This shaft stands still while a conveyor's tail drum turns on it. Measured from its middle, two sealed self-aligning bearings of 20 mm bore and 18 mm width have their outer faces at 285 mm. They allow 1.5 degrees of tilt.

The side frames' inner faces are at 290 mm. Their 2.5 mm walls have horizontal slots 14.4 mm high, in which the shaft slides to tension the belt but must not turn. Behind each wall the frame is hollow out to 327.5 mm. An M8 tensioning screw comes along each frame at 310 mm, level with the shaft's axis. The belt pulls with 1.6 kN at each bearing, in line with those screws. The air is damp. Yearly need: 40.

The bearings fix 20 mm, so the question is whether that is stiff enough. Each bearing's centre lies 34 mm from its screw: 1,600·34/785 = 69 MPa in bending, which is low. The slope at the bearing is 1,600·34·552/(2·210,000·7,854) = 0.009 rad, half a degree, well inside 1.5.

Bright bar of free-cutting steel is sawn to 636 mm and ground for the bearings, then blackened and oiled, since blackening alone doesn't keep rust off in damp air. That leaves 9.5 mm free inside each frame.

From 289.5 mm outward, two flats 14 mm apart slide in the slots with 0.4 mm of play and stop the shaft from turning. If they started level with the frames' inner faces, the round part between them would be 580 mm long, exactly the space between the frames, and could jam there instead of sliding. At 579 mm it has 0.5 mm of play at each frame. An M8 thread runs right through each end at 310 mm, square to the shaft and parallel to the flats. It passes through the full 20 mm, so the screw has 2.5 diameters of thread, and no separate nut is needed.

CAD program (build123d, mm):

```python
"""Tail shaft."""

from build123d import *

FRAME_W = 40
FRAME_X = 310
FRAME_IN = FRAME_X - FRAME_W / 2
AXLE_D, AXLE_L, AXLE_FLATS = 20, 636, 14
AXLE_FLOAT = 0.5  # play of the round part at each frame
PY = (0, 1, 0)
SIDES = (-1, 1)


def facing(point, way, x=None):
    """A place on a face, with z pointing out of it."""
    return Location(Plane(origin=point, x_dir=x, z_dir=way))


def disc(d, z0, z1, mode=Mode.ADD):
    with Locations((0, 0, (z0 + z1) / 2)):
        Cylinder(d / 2, abs(z1 - z0), mode=mode)


def block(x, y, z, mode=Mode.ADD):
    with Locations((sum(x) / 2, sum(y) / 2, sum(z) / 2)):
        Box(abs(x[1] - x[0]), abs(y[1] - y[0]), abs(z[1] - z[0]), mode=mode)


def drum_shaft():
    """Along z, with two flats on each end."""
    disc(AXLE_D, -AXLE_L / 2, AXLE_L / 2)
    for s in SIDES:
        for side in SIDES:
            block((side * AXLE_FLATS / 2, side * AXLE_D), (-AXLE_D, AXLE_D), (s * (FRAME_IN - AXLE_FLOAT), s * AXLE_L), Mode.SUBTRACT)


with BuildPart() as shaft:
    drum_shaft()
    with Locations(*[facing((0, 0, s * FRAME_X), PY) for s in SIDES]):
        Hole(8 / 2)  # M8, for the take-up screws

result = shaft.part
```
